A motor's steel can is screwed to a plastic gearbox, and the joint must keep out rain and wash water.
- The can's flange must sit hard on the housing's face, because that face sets the bearings in line. Nothing may lie between them.
- The can's mouth is rounded inside to 2.82 mm radius, from a bore of 36.96 mm with two flats 24.96 mm apart. The corners between flats and round have a radius of 1.68 mm.
- A plastic holder stands inside the bore with 0.1 mm of play all round. Round it, the housing's face is sunk 0.6 mm, out to 1.65 mm from the line of the bore. At one place a notch about 8 mm wide cuts through the sunk face; the wires' rubber grommet fills it tightly, and the seal lies on that.
- The seal is put round the holder by hand before the can goes on, and must stay there.
- Oil film, -20 to +60 °C in the air and warmer inside.
- 15,000 are used a year.

A flat gasket is ruled out, since flange and housing must touch. What remains is the corner between holder, sunk face and the can's rounded mouth. The largest circle that fits in it is 1.39 mm, so a round cord wedges there and seals on all three sides.

I choose a cord of 1.7 mm, which is squeezed by (1.7 - 1.39) / 1.7 = 18 per cent. A 1.5 mm cord would get only 7, too little once the rubber has set.

That sum holds on the hard sunk face. Over the notch the cord lies on rubber, which gives. The grommet is 5.04 mm high and the notch 4.5 mm deep below the sunk face, so the grommet stands 0.54 mm proud until the can presses cord and grommet down together. A leak would most likely start at the notch's two edges, so the first joints must be sprayed with water there.

The loop is moulded to the shape of the joint. A plain O-ring, stretched on, would bow off the flats beside their tight corners. Its centreline runs 0.68 mm outside the can's bore, 38.3 mm round and 26.3 mm over the flats. The inside of the cord is then 0.07 mm tight on the holder, 0.14 mm across. Moulded rubber of this size scatters by some 0.3 mm either way, so a few loops will be loose. The housing must therefore stand with its mouth up until the can is on; the sunk face then keeps even a loose loop in place. Moulding it endless also avoids a glued joint that could leak.

NBR stands the oil from the bushes. The mould parts on the cord's middle plane.

CAD program (CadQuery, mm):

```python
"""Can gasket."""

import math

import cadquery as cq

GASKET_CORD = 1.7
GASKET_SEAT = 0.68
CAN_D = 40
CAN_FLATS = 28
CAN_CORNER = 3.2
CAN_T = 1.52


def flatted(diameter, flats, corner):
    """A circle with two flats across x: the section of the motor."""
    radius = diameter / 2
    x = flats / 2
    # centre of the corner arc, and where that arc meets the circle
    cx = x - corner
    cy = math.sqrt((radius - corner) ** 2 - cx**2)
    px = cx * radius / (radius - corner)
    py = cy * radius / (radius - corner)
    return (
        cq.Workplane("XY")
        .moveTo(x, -cy)
        .lineTo(x, cy)
        .tangentArcPoint((px, py), relative=False)
        .threePointArc((0, radius), (-px, py))
        .tangentArcPoint((-x, cy), relative=False)
        .lineTo(-x, -cy)
        .tangentArcPoint((-px, -py), relative=False)
        .threePointArc((0, -radius), (px, -py))
        .tangentArcPoint((x, -cy), relative=False)
        .close()
    )


BORE_SECTION = (CAN_D - 2 * CAN_T, CAN_FLATS - 2 * CAN_T, CAN_CORNER - CAN_T)

diameter, flats, corner = BORE_SECTION
path = flatted(diameter + 2 * GASKET_SEAT, flats + 2 * GASKET_SEAT, corner + GASKET_SEAT)
start = path.val().Edges()[0].startPoint()
gasket = (
    cq.Workplane(cq.Plane(origin=start, xDir=(0, 0, 1), normal=path.val().Edges()[0].tangentAt(0)))
    .circle(GASKET_CORD / 2)
    .sweep(path)
)

result = gasket
```
